Datum: the leg's swing axis, with x inboard along it and y up; z is fore and aft.

- Joins a rover's rear leg to its suspension beam and to the rod that keeps the leg upright.
- Leg drive: a flange 107 mm across bears at x = 15.5, with an 80 mm spigot and eight M5 screws on a 96 mm circle. Its motor passes outboard through the middle.
- Room: the drive and leg fill a radius of 53.5 mm from x = 15.5 to 109.
- Beam: a fork 31.4 mm wide. Its 16 mm pin lies along z at (138.5, 68), in a bush 18 mm across and 30 long.
- Rod end: 12 mm wide, 24 mm across, on an 8 mm shoulder screw along z at (116.5, 112).
- Worst load at the lever's root: 141 and 51 N m, square to each other.
- Dry sand. Four a year.

A ring faces along x, while the lever's holes lie along z. Welding the two would put a softened seam in the neck, which both moments bend, so the whole hanger is milled from one 6061 billet.

Ring and lever are 31 mm thick, which fits the fork with 0.4 mm of play. The neck between them is 31 mm square, and (141,000 + 51,000) ÷ 4,965 mm³ gives 39 MPa.

The lower arm, 31 × 22 mm, bears more. The rod end takes no moment about x, so the 141 N m twist this arm on their way to the pin: 141,000 ÷ (0.227 × 31 × 22²) gives 41.4 MPa of shear, which counts as √3 × 41.4 = 72 MPa of tension. 6061-T6 yields at about 240 MPa, so it holds.

The lever's underside runs at y = 57, which clears the drive by 3.5 mm. Near the neck it rises toward y = 70. A 10 mm fillet in a plain corner at y = 57 would reach down to 47 and hit the drive's flange.

The upper arm has a slot 12.2 mm wide, so that the rod end sits between two cheeks and its screw is held on both sides.

CAD program (CadQuery, mm):

```python
"""Rear hanger. Ring and lever from one billet, square to each other; x points to the bogie's pivot. On the slope 141 and 51 N m give 39 MPa in the neck between them."""

import cadquery as cq

LEG_UNIT = dict(flange=107, pcd=96, screws=8, mount=80)
MOUNT_T = 7
LEG_Z = 50
REAR_LEG_Y = 366
RING_T, LUG_R, ARM_R = 31, 14, 11  # the hanger's thickness, its eye, and half the width of its lower arm
REAR_RELIEF, REAR_THROAT, REAR_FILLET = (52, 70), 42, 10  # x where the relief over the drive ends and y of its peak, x where the arms part, and the lever's fillets
PIN_UP = 68
ROD_UP = 44
ROD_X = 22
RING_OUT = LEG_Z + MOUNT_T + RING_T / 2  # from a leg's axis to the middle of its hanger ring
BEAM_HALF = 300
REAR_REACH = REAR_LEG_Y + RING_OUT - BEAM_HALF
BUSH_D = 18
BALL_W = 12
CLEVIS_W, CLEVIS_ROOM = BALL_W + 0.2, 14.5  # each rod end lies between two cheeks, on the plain shank of a shoulder screw
ROD_PIN_HOLE = 8.03

CUP_D = LEG_UNIT["flange"]
LEVER_TOP, ROD_EYE_R = PIN_UP + ROD_UP, 9


def fork_slot(start, width):
    """A fork's slot, open toward +x."""
    return (
        cq.Workplane("XY")
        .box(60, ROD_UP, width, centered=(False, False, True))
        .edges("|Y")
        .fillet(5)
        .translate((start, LEVER_TOP - CLEVIS_ROOM, 0))
    )


def rear_lever():
    """It rises from the ring and reaches inboard over the leg's drive."""
    half, eye, foot, (relief, apex) = RING_T / 2, REAR_REACH - ROD_X, LEG_UNIT["pcd"] / 2, REAR_RELIEF
    points = [
        (-half, foot), (half, foot), (half, apex), (relief, PIN_UP - ARM_R),
        (REAR_REACH, PIN_UP - ARM_R), (REAR_REACH, PIN_UP + ARM_R), (REAR_THROAT, PIN_UP + ARM_R),
        (REAR_THROAT, LEVER_TOP - ROD_EYE_R), (eye, LEVER_TOP - ROD_EYE_R),
        (eye, LEVER_TOP + ROD_EYE_R), (-half, LEVER_TOP + ROD_EYE_R),
    ]
    lug = cq.Workplane("XY").center(REAR_REACH, PIN_UP).circle(LUG_R).extrude(half, both=True)
    rod_eye = cq.Workplane("XY").center(eye, LEVER_TOP).circle(ROD_EYE_R).extrude(half, both=True)
    bores = (
        cq.Workplane("XY")
        .pushPoints([(REAR_REACH, PIN_UP)]).circle(BUSH_D / 2)
        .pushPoints([(eye, LEVER_TOP)]).circle(ROD_PIN_HOLE / 2)
        .extrude(half, both=True)
    )
    return (
        cq.Workplane("XY")
        .polyline(points).close()
        .extrude(half, both=True)
        .union(lug)
        .edges("|Z")
        .filter(lambda e: e.Center().y > foot + 1 and e.Center().x < REAR_REACH and abs(e.Center().x - eye) > 0.01)
        .fillet(REAR_FILLET)
        .union(rod_eye)
        .cut(bores)
    )


ring_holes = (
    cq.Workplane("YZ")
    .circle(LEG_UNIT["mount"] / 2)
    .polarArray(LEG_UNIT["pcd"] / 2, 180 / LEG_UNIT["screws"], 360, LEG_UNIT["screws"])
    .circle(5 / 2)
    .extrude(RING_T / 2, both=True)
)
ring = (
    cq.Workplane("YZ")
    .circle(CUP_D / 2)
    .extrude(RING_T / 2, both=True)
    .union(cq.Workplane("XY").box(RING_T, PIN_UP, RING_T, centered=(True, False, True)))
    .edges("|X")
    .edges("<Y")
    .fillet(6.5)
    .cut(ring_holes)
)

result = ring.union(rear_lever()).cut(fork_slot(REAR_REACH - ROD_X - CLEVIS_ROOM, CLEVIS_W))
```
